- Closes part of the gap between two neighbouring hinge blocks in a multirotor's hub, against grass and grit.
- Stands upright between two flat plates, each 2 mm thick, whose inner faces are 35 mm apart. The plates are screwed together over the hinge blocks.
- Each plate has a through slot for it: 2.2 mm wide, 20.2 mm long over its round ends, centred on the wall, with a 0.3 mm lead-in on the inner face.
- The hinge blocks leave about 73 mm of width at this place.
- Must not stand proud of the plates' outer faces, and must not rattle under rotor vibration.
- Carries no flight load.
- 1,600 a year, fitted by hand without fasteners or glue.

With no fasteners allowed, the wall has to be held by the plates themselves. I rout it from 2 mm phenolic laminate with a tab at top and bottom.

The body is 35.08 mm high in a 35 mm gap. The plates spring over those 0.08 mm when they are screwed down and pinch the wall still. The tabs end 39 mm apart, level with the plates' outer faces.

A tab 18.8 mm wide fits the slot's round ends with less than 0.1 mm at each corner, so the wall cannot shuffle lengthwise. Its tips have 0.5 mm chamfers to find the slot.

A round cutter cannot leave a sharp corner where tab meets shoulder, and a fillet there would hold the wall off the plate. So the cutter runs 1 mm down into the shoulder beside each tab. The wall is 47 mm wide and leaves about 13 mm open at either side.

The model, in OpenSCAD:

```openscad
// Side wall.

$fn = 96;

SHEET = 2;
HUB_GAP = 35;
WALL_PINCH = 0.08;  // the plates spring over the walls and hold them still
WALL_W = 47;
WALL_H = HUB_GAP + WALL_PINCH;
TAB_W = 18.8;  // its corners stand within 0.1 of the slot's ends
TAB_CHAMFER = 0.5;
TAB_RELIEF_W = 2;  // the cutter runs out into the shoulder
TAB_RELIEF_H = 1;
TAB_RELIEF_R = 0.8;

function reversed(points) = [for (i = [len(points) - 1 : -1 : 0]) points[i]];

// A quarter of a circle, clockwise from the angle start.
function quarter_arc(centre, r, start) =
    let (steps = $fn / 4)
    [for (i = [0 : steps])
        let (a = start - 90 * i / steps)
        centre + r * [cos(a), sin(a)]];

// An outline that is symmetric about both axes, from its corners in the first quadrant.
function four_ways(quarter) =
    let (half = concat(quarter, [for (p = reversed(quarter)) [-p.x, p.y]]))
    concat(half, [for (p = reversed(half)) [p.x, -p.y]]);

relief_arc_y = WALL_H / 2 - TAB_RELIEF_H + TAB_RELIEF_R;

WALL_OUTLINE = four_ways(concat(
    [[WALL_W / 2, WALL_H / 2], [TAB_W / 2 + TAB_RELIEF_W, WALL_H / 2]],
    quarter_arc([TAB_W / 2 + TAB_RELIEF_W - TAB_RELIEF_R, relief_arc_y], TAB_RELIEF_R, 0),
    quarter_arc([TAB_W / 2 + TAB_RELIEF_R, relief_arc_y], TAB_RELIEF_R, -90),
    [[TAB_W / 2, HUB_GAP / 2 + SHEET - TAB_CHAMFER], [TAB_W / 2 - TAB_CHAMFER, HUB_GAP / 2 + SHEET]]
));

module wall() {
    linear_extrude(SHEET)
        polygon(WALL_OUTLINE);
}

wall();
```
